This plate is the chassis floor of an indoor serving robot of 66 kg loaded; 300 are needed a year. From the middle of the drive axle (x sideways, y to the rear, mm), it carries castors swivelling at (±110, -181) and (±156, 176) that sweep a 40 radius, their brackets on M5 screws 118 x 32 apart; suspension brackets on M5 screws 24 x 24 apart round (±173, -100); M8 pillars at (±85, -52) and (±85, 88); a 104 x 170 battery at (0, 145) between two M8-fixed ballast blocks at (±70, 172); and anti-tip glides on M5 screws near its rim. Wheels of 127 x 34 at x = ±200 must slide 20 outward and drop out below, gearboxes and their carriers dip into the plate between x = ±126 and ±178 when the suspension sags, and a cover leaves 502 x 509 of room, from y = -237 to 272, on a mopped floor 20 below. The plate also takes M12 drop sensors at (±100, 241), rubber stops for the suspension on M5 screws at (±173, 84), battery clamps on M5 screws at (±18, 44) and (±18, 246), and a charge diode on M4 screws at (-125, 63) and (-125, 117).

One flat plate can carry everything, so I laser-cut it from S235 and powder coat it against mop water. At 5 mm it takes six turns of M5 thread, so most fittings need no nuts, and its weight lies where it steadies the robot.

The wheel wells are 60 x 132: the 127 mm wheel passes with 2.5 mm at each end, and 60 mm of width lets it clear its shaft first. A second opening of 70 x 68 joins each well for the gearbox.

Each castor turns in an 86 mm round well, 3 mm clear of its sweep. The wells open through the rim by a 56 mm mouth, because a closed ring of steel outside them would push the castors inward and narrow the stance. The outline follows the cover 2 mm inside it, which puts the glides as far out as they can go. Pillars and ballast are bolted from below through 9 mm holes.

CAD program (CadQuery, mm):

```python
"""Bottom plate. Origin on its underside, under the middle of the drive axle, with +x to the robot's left.

PLATE_Z and the heights in the cover's rows count from the floor.
"""

import math
import cadquery as cq

SIDES = (1, -1)  # left, right
BASE_WALL = 4
DRAFT = 2  # degrees by which the cover's sides lean in toward its front and rear
LEFT = 0
BUMPER_ROWS = [(8, 256, 242, 277, 2.7, 2.7), (70, 254, 240, 275, 2.7, 2.7), (125, 249, 235, 269, 2.7, 2.7), (182, 241, 229, 260, 2.7, 2.7)]
CLEAR = {3: 3.4, 4: 4.5, 5: 5.5, 6: 6.6, 8: 9}  # clearance holes


def level(rows, y=0):
    """A cage: for each row the front, widest and back point (y, z), then half width and the two fullnesses."""
    return tuple((y - front, z, y, z, y + back, z, half, *full) for z, half, front, back, *full in rows)


BUMPER = level(BUMPER_ROWS)


def blend(cage, t):
    """The row at t (0 to 1) on the cubic B-spline that the cage controls."""
    knots = [0] * 3 + list(range(len(cage) - 2)) + [len(cage) - 3] * 3
    t *= len(cage) - 3
    k = min(max(int(t), 0), len(cage) - 4)
    rows = cage[k:k + 4]
    for depth in (1, 2, 3):
        shares = [(t - knots[k + j]) / (knots[k + j + 4 - depth] - knots[k + j]) for j in range(depth, 4)]
        rows = [[u + (v - u) * share for u, v in zip(a, b)] for a, b, share in zip(rows, rows[1:], shares)]
    return rows[0]


def skin_point(cage, t, angle, inset=0.0):
    """The point at t along the body and at an angle round it, inset along the normal."""
    if inset:
        round_it = skin_point(cage, t, angle + 0.5) - skin_point(cage, t, angle - 0.5)
        along_it = skin_point(cage, t + 1e-4, angle) - skin_point(cage, t - 1e-4, angle)
        return skin_point(cage, t, angle) - round_it.cross(along_it).normalized() * inset
    y0, z0, y1, z1, y2, z2, half, n_front, n_back = blend(cage, t)
    c, s = math.cos(math.radians(angle)), math.sin(math.radians(angle))
    n = n_back if s > 0 else n_front
    r = (abs(c) ** n + abs(s) ** n) ** (-1 / n)
    u, v, length = r * c, r * s, math.hypot(y2 - y0, z2 - z0) / 2
    lean = math.tan(math.radians(DRAFT)) * abs(v)
    u *= 1 - lean * length / half
    y, z = (mid + v * (back - front) / 2 + v * v * ((back + front) / 2 - mid) for front, mid, back in ((y0, y1, y2), (z0, z1, z2)))
    return cq.Vector(half * u, y, z)


def solve(error, low, high):
    """Where error() changes its sign between low and high."""
    for _ in range(30):
        mid = (low + high) / 2
        low, high = (mid, high) if (error(mid) > 0) == (error(low) > 0) else (low, mid)
    return low


def mirrored(*points):
    return [(sx * x, y) for sx in SIDES for x, y in points]


def grid(x, y, at=(0, 0)):
    """The corners of a rectangle; a side of 0 gives two points."""
    return sorted({(at[0] + sx * x / 2, at[1] + sy * y / 2) for sx in SIDES for sy in SIDES})


PLATE_Z, PLATE_T, PLATE_GAP = 20, 5, 2  # underside over the floor, thickness (enough to be tapped M5), gap to the cover
PILLARS = mirrored((85, -52), (85, 88))
PLATE_TOP = PLATE_Z + PLATE_T
CASTORS, HAT_BEARINGS = mirrored((110, -181), (156, 176)), (-69, 45)  # the left hats face outward at these angles
HATS = [cq.Location((*at, 0), (0, 0, 1), sx * (bearing - 90))
        for at, (sx, bearing) in zip(CASTORS, [(sx, bearing) for sx in SIDES for bearing in HAT_BEARINGS])]
CASTOR_WELL = 86
WELL_MOUTH = 56
HAT_SCREWS = (118, 32)
WEIGHTS = mirrored((70, 172))
WEIGHT_SCREWS = 100
GLIDES = mirrored((42, -221), (222, -100), (226, 100), (68, 250))
DROP_SENSORS = mirrored((100, 241))
DROP_SENSOR_HOLE = 12.2
CARRIER_X = 173
WELLS = [((210, 0), (60, 132)), ((157, 14), (70, 68))]  # middle and size: the wheel slides off its shaft and drops out through the first; carrier and gearbox dip into the second
PIVOT_Y = -100
FORK_SCREWS = (24, 24)
SPRING_Y = 84
BATTERY, BATTERY_Y = (104, 170, 110), 145
CLAMP_SCREWS = mirrored((18, 16))
CHARGE_DIODE, CHARGE_DIODE_SCREWS = (-125, 90), (0, 54)


def section(cage, z, inset, arcs):
    """A body's outline at a height, inset along its normal, as a ring of arcs."""
    t = solve(lambda t: skin_point(cage, t, LEFT, inset).z - z, 0.01, 0.99)
    rim = [skin_point(cage, t, 180 * k / arcs, inset).toTuple()[:2] for k in range(2 * arcs + 1)]
    outline = cq.Workplane("XY").moveTo(*rim[0])
    for k in range(0, 2 * arcs, 2):
        outline = outline.threePointArc(rim[k + 1], rim[k + 2])
    return outline.close()


def on_hats(along, across):
    """The corners of a rectangle on each hat bracket."""
    return [(hat * cq.Location((*p, 0))).toTuple()[0][:2] for hat in HATS for p in grid(along, across)]


def fork_screws():
    return [p for at in mirrored((CARRIER_X, PIVOT_Y)) for p in grid(*FORK_SCREWS, at)]


def clamp_screws():
    return [(x, BATTERY_Y + way * (BATTERY[1] / 2 + out)) for way in (-1, 1) for x, out in CLAMP_SCREWS]


def weight_screws():
    return [p for at in WEIGHTS for p in grid(0, WEIGHT_SCREWS, at)]


plate = section(BUMPER, PLATE_TOP, BASE_WALL + PLATE_GAP, 12).extrude(PLATE_T)

for middle, size in WELLS:
    plate = plate.cut(
        cq.Workplane("XY").pushPoints(mirrored(middle)).rect(*size).extrude(PLATE_T).edges("|Z").fillet(6)
    )

castor_well = (
    cq.Workplane("XY")
    .circle(CASTOR_WELL / 2)
    .extrude(PLATE_T)
    .union(cq.Workplane("XY").center(0, CASTOR_WELL / 2).rect(WELL_MOUTH, CASTOR_WELL).extrude(PLATE_T))
)
for hat in HATS:
    plate = plate.cut(cq.Workplane(obj=castor_well.val().moved(hat)))

for points, d in [
    (PILLARS + weight_screws(), CLEAR[8]),
    (DROP_SENSORS, DROP_SENSOR_HOLE),
    (on_hats(*HAT_SCREWS) + fork_screws() + clamp_screws() + mirrored((CARRIER_X, SPRING_Y)) + GLIDES, 5),
    (grid(*CHARGE_DIODE_SCREWS, CHARGE_DIODE), 4),
]:
    plate = plate.cut(cq.Workplane("XY").pushPoints(points).circle(d / 2).extrude(PLATE_T))

result = plate
```
